In a robot joint this part holds the motor shaft's rear bearing and serves as the deck for brake and electronics. Datum: the housing's inner face, z = 0, on the shaft's axis.

- Housing: Ø70.06 bore below z = 0, M3 threads on Ø81 at 60°, 120°, 240° and 300°. Windings reach z = -2.5 between Ø53 and Ø66. The room above is Ø109, and ribs limit it to y = ±43.
- Bearing: Ø32 × 7, top at z = 3, pressed down by a 1.5 mm high wave spring on its outer ring.
- Shaft: a Ø22.8 sleeve passes through; a Ø36 disc turns above z = 6.5.
- Deck at z = 6: M3 posts on Ø99 at 45°, 135°, 225° and 315°; an Ø11 brake bush, 5.8 mm deep, at radius 44, 208°.
- Wires rise at x = 48 to 52, y = -3 to 13.

The bush may take a brief sideways blow, estimated at 2.5 kN, 7 mm above the deck. Make 3,000 a year.

Bearing seat and housing spigot must share one axis, so both are turned, in 7075-T6. Holes and outline are then milled.

A 1.2 mm spigot of Ø70.03 centres the part in the housing with 0.03 mm of play, and ends 1.3 mm above the windings. The bearing slides into its Ø32 seat from below. A 1.5 mm lip over the seat backs the wave spring, and its Ø27.6 hole clears the turning sleeve.

The plate is 6 mm thick, which puts the deck at the asked height and gives the posts their full thread. The blow on the brake bush means a mean pressure of 2,500/(11 × 5.8) = 39 MPa in its hole. But the blow strikes 9.9 mm above the middle of the seat, and tilting raises the pressure at the edges to 39 × (1 + 6 × 9.9/5.8), about 440 MPa. A hole in 6061-T6 yields at about 386 MPa, so in that alloy the bush could work loose. The part is therefore made of 7075-T6, which costs more, but in which a hole yields only above 500 MPa; the bush stays Ø11. The blow is only an estimate, so this seat still needs a test.

The outline is Ø107 with flats at y = ±41, which pass the housing's ribs. A notch from x = 45 outward lets the wires up.

The part in build123d (millimetres):

```python
"""Large bearing carrier, of aluminium 7075-T6. The housing's inner face, the brief's z = 0, lies at z = 14 here."""

import math
from build123d import *

LEAD_IN = 0.4
PILOT_PLAY = 0.03
BOND_PLAY = 0.06
BEARING_BOND = 0.025
RUNNING_PLAY = 0.05
CLEARANCE = {2: 2.4, 3: 3.4, 4: 4.5, 5: 5.5, 6: 6.6}
PILOT_HIGH, TUBE_BOSS_HIGH = 2, 3
CARRIER_THICK = 6
CARRIER_SPIGOT = 1.2
PRELOAD_HIGH = 1.5
SHAFT_FLAT = 0.7  # depth of the flats that drive the cam and the clutch plates
STAR_THICK = 2
STAR_GAP = 0.5
FRICTION_THICK = 0.5
SLEEVE_OVER = 1.5
CLUTCH_SHIM = 0.5
CLUTCH_PLATE = 1
CLUTCH_FITTED = 2.5
STAR_OVER = SLEEVE_OVER + CLUTCH_SHIM + CLUTCH_FITTED + CLUTCH_PLATE + FRICTION_THICK  # above the carrier
PIN_STEM_D = 3
PIN_BUSH_D = 11
POST_HIGH = 12
SHORT_POST = 5
BOARD_THICK, PLATE_THICK = 1.6, 1.5
HEAD_SIZE = (11, 20, 9.5)
HEAD_OVERLAP = 3.5
READER_SIZE = (5, 14, 4.5)


class Module:
    """The sizes of one joint module, and the levels along its axis that follow from them."""

    def __init__(self, **sizes):
        self.__dict__.update(sizes)
        self.branch_r = self.r - 0.5
        self.flange_back = self.flange_rim - self.out
        self.gear_face = self.seat - self.gear_long
        self.race_face = self.gear_face + self.ring_wide + 0.5
        self.floor = self.seat + 3.5
        self.cam_low = self.gear_face + 1.5
        self.cam_top = self.cam_low + self.ring_wide + 1
        self.nose_seal_z = self.gear_face + 1 - self.nose_seal[2]
        self.seal_z = self.hub_low + 1.2
        self.datum_r = self.seal[0] / 2 + 1.4
        self.front_z = self.seal_z + self.seal[2] + 0.3
        self.hub_top = self.front_z + self.front[2]
        self.rotor_z = self.stack_z - 2
        self.deck = self.sleeve_top + CARRIER_THICK
        self.rear_top = self.deck - 1.5 - PRELOAD_HIGH
        self.star_z = self.deck + STAR_OVER
        self.star_r, self.star_bore = self.pin_r - PIN_STEM_D / 2 - STAR_GAP, self.rear[0] + 0.2
        self.clip_z = self.star_z + STAR_THICK + FRICTION_THICK + CLUTCH_PLATE
        self.shim_z = self.deck + SLEEVE_OVER
        self.flat_z = self.shim_z + CLUTCH_FITTED - CLUTCH_SHIM
        self.end_d = self.rear[0] - RUNNING_PLAY  # bearing and brake sleeve slide over the shaft's end to their seat
        self.end_flat = self.rear[0] / 2 - SHAFT_FLAT
        self.disc_bore = self.rear[0] + 3
        self.journal = self.tube[0] - 0.5  # both ends of the wire tube
        self.plate_bore = self.tube[0] + 3
        self.boss_r = self.tube[0] / 2 + 2.5
        self.bush_bore, self.bush_seat = self.tube[1] - 0.5, self.tube[1] + 1
        self.board_z = self.deck + POST_HIGH
        self.board_top = self.board_z + BOARD_THICK
        self.plate_z = self.board_top + POST_HIGH
        self.plate_top = self.plate_z + PLATE_THICK
        self.boss_end = -self.out - PILOT_HIGH - TUBE_BOSS_HIGH
        self.head_r = self.disc_r - HEAD_OVERLAP + HEAD_SIZE[0] / 2
        self.reader_x = self.magnet_r + 0.5 + READER_SIZE[0] / 2
        self.bolt_tap = self.bolt_long - self.flange_rim + 1
        self.front_seat = self.front[1] + BEARING_BOND  # bonded, since the cam thrusts either way
        self.ring_hole = self.bolt + 0.4
        self.gear_tap = self.race_face + self.gear_screw_long - self.seat + 1.1
        # Of the places round a coupling, the grease port takes the first and the guide pin the one opposite.
        self.bolt_angles = [a for a in spaced(self.bolts + 2) if a % 180]


def spaced(count, start=0):
    return [start + k * 360 / count for k in range(count)]


LARGE = Module(
    name="Large", rated=108, peak=150,
    r=58, out=68, branch=68, end=-60, rim=36.5, blend=10,
    cap_top=63.5, cap_slant=6, cap_taper=2, cap_round=4, cap_bevel=12,
    bolt=4, bolts=10, bolt_r=51, bolt_long=12, washer=(9, 0.8), pilot_r=46, flange_rim=3, twist=12,
    grease_r=29, grease_d=2, grease_wide=3, relief_r=27, lines=1000,
    gear_r=55, gear_long=36, seat=-23, pitch_r=31.75, ring_r=42.5, ring_wide=10, brim=3, short_ring=False,
    gear_screw_r=51, gear_screw_long=35, gear_screws=spaced(12, 15),
    ring_screw_r=38.5, ring_screw_long=16, ring_screws=spaced(12, 15),
    hub_r=22, hub_low=-32, seal=(25, 32, 4), nose_seal=(20, 26, 4), front=(25, 37, 7), rear=(20, 32, 7),
    cam_d=23, tube=(14, 11), clip=(19, 1.2), clutch_d=36, clutch_newtons=315, magnet_r=10,
    stator_r=35, gap_r=25.5, stack=20, stack_z=-13.5, coil=5, rotor_d=40, sleeve_wall=3, sleeve_top=14, coil_groove=None,
    window=(56, 42, -6), carrier_screw_r=40.5, carrier_screws=[60, 120, 240, 300],
    ribs=[60, 90, 120, 240, 270, 300], wall_ribs=[*range(60, 121, 15), *range(240, 301, 15)], boss_draft=0.8,
    board_r=53.5, board_flat=41, notch=(45, -6, 15), lane_x=50,
    bay=(30, 58, 8), reader_bay=(3, 23, 30),  # in the cover plate: x, width, corner; x from, x to, y
    eye=(17.5, 180, 12),  # radius, angle, diameter; set out from the middle to leave the tube bearing's seat whole
    post_r=49.5, posts={45: POST_HIGH, 135: SHORT_POST, 225: SHORT_POST, 315: POST_HIGH},
    star_steel="alloy steel 42CrMo4", pin_r=44, pin_angle=208, disc_r=30, head_angle=180, hub_screw_angle=128,
    wire=2.2, phase_wire=1.8, phase_y=[5.5, 8.5, 11.5], power_pitch=5, motor_pitch=4, power_plug=(10, 7.5, 10), motor_plug=(13, 6, 10),
    plugs={"motor": (39, 21, 0), "branch power": (43, -16, 0), "branch bus": (38, -24, 0), "centre power": (38, 4, 90),
           "centre bus": (38, -6, 90), "wrist feed": (33.5, -14, 90), "reader": (13, 36, 0), "head": (-44, 0, 90)},
)
DOWN = (Align.CENTER, Align.CENTER, Align.MAX)


def around(r, angles, z=0):
    """Places on a circle about z, each with its x pointing outward."""
    return [Rot(0, 0, a) * Pos(r, 0, z) for a in angles]


def chamfered(points):
    """A run of (r, z) points; a third number is the chamfer of that corner."""
    run = []
    for k, (r, z, *size) in enumerate(points):
        for other in (points[k - 1], points[(k + 1) % len(points)]) if size else ():
            share = size[0] / math.dist((r, z), other[:2])
            run.append((r + (other[0] - r) * share, z + (other[1] - z) * share))
        if not size:
            run.append((r, z))
    return run


def section(points):
    """The half section of a round piece, for revolving about z."""
    with BuildSketch(Plane.XZ) as sketch:
        with BuildLine():
            Polyline(*chamfered(points), close=True)
        make_face()
    return sketch.sketch


def annulus(bore, outside, low, high):
    return [(bore / 2, low), (outside / 2, low), (outside / 2, high), (bore / 2, high)]


def drill(places, d, deep):
    """Holes that run from each place down its z."""
    with Locations(*places):
        Cylinder(d / 2, deep, align=DOWN, mode=Mode.SUBTRACT)


def board_outline(m):
    """The outline of carrier and board, with the notch where the wires come up from the branch."""
    x, y0, y1 = m.notch
    with BuildSketch() as sketch:
        Circle(m.board_r)
        if m.board_flat:
            Rectangle(3 * m.r, 2 * m.board_flat, mode=Mode.INTERSECT)
        with Locations((x + 10, (y0 + y1) / 2)):
            RectangleRounded(20, y1 - y0, 3.5, mode=Mode.SUBTRACT)
    return sketch.sketch


def carrier_section(m):
    seat, low, spigot, skirt = m.rear[1] / 2, m.rear_top - m.rear[2], m.stator_r + (BOND_PLAY - PILOT_PLAY) / 2, m.sleeve_top - CARRIER_SPIGOT
    return [(seat, low, LEAD_IN), (seat + 3, low, LEAD_IN), (seat + 3, skirt), (spigot, skirt, 0.3), (spigot, m.sleeve_top), (m.board_r, m.sleeve_top),
            (m.board_r, m.deck), (seat - 2.2, m.deck), (seat - 2.2, m.rear_top + PRELOAD_HIGH), (seat, m.rear_top + PRELOAD_HIGH)]


m = LARGE

outline = board_outline(m)
with BuildPart() as piece:
    revolve(section(carrier_section(m)), Axis.Z)
    extrude(outline, m.deck + 1, mode=Mode.INTERSECT)
    if m.coil_groove:  # room over the upper end winding
        revolve(section(annulus(*m.coil_groove, m.sleeve_top - CARRIER_SPIGOT, m.sleeve_top)), Axis.Z, mode=Mode.SUBTRACT)
    drill(around(m.carrier_screw_r, m.carrier_screws, m.deck), CLEARANCE[3], 10)
    drill(around(m.post_r, m.posts, m.deck), 3, 10)  # tapped through
    drill(around(m.pin_r, [m.pin_angle], m.deck), PIN_BUSH_D, 10)  # reamed seat of the pin bush

result = piece.part
```
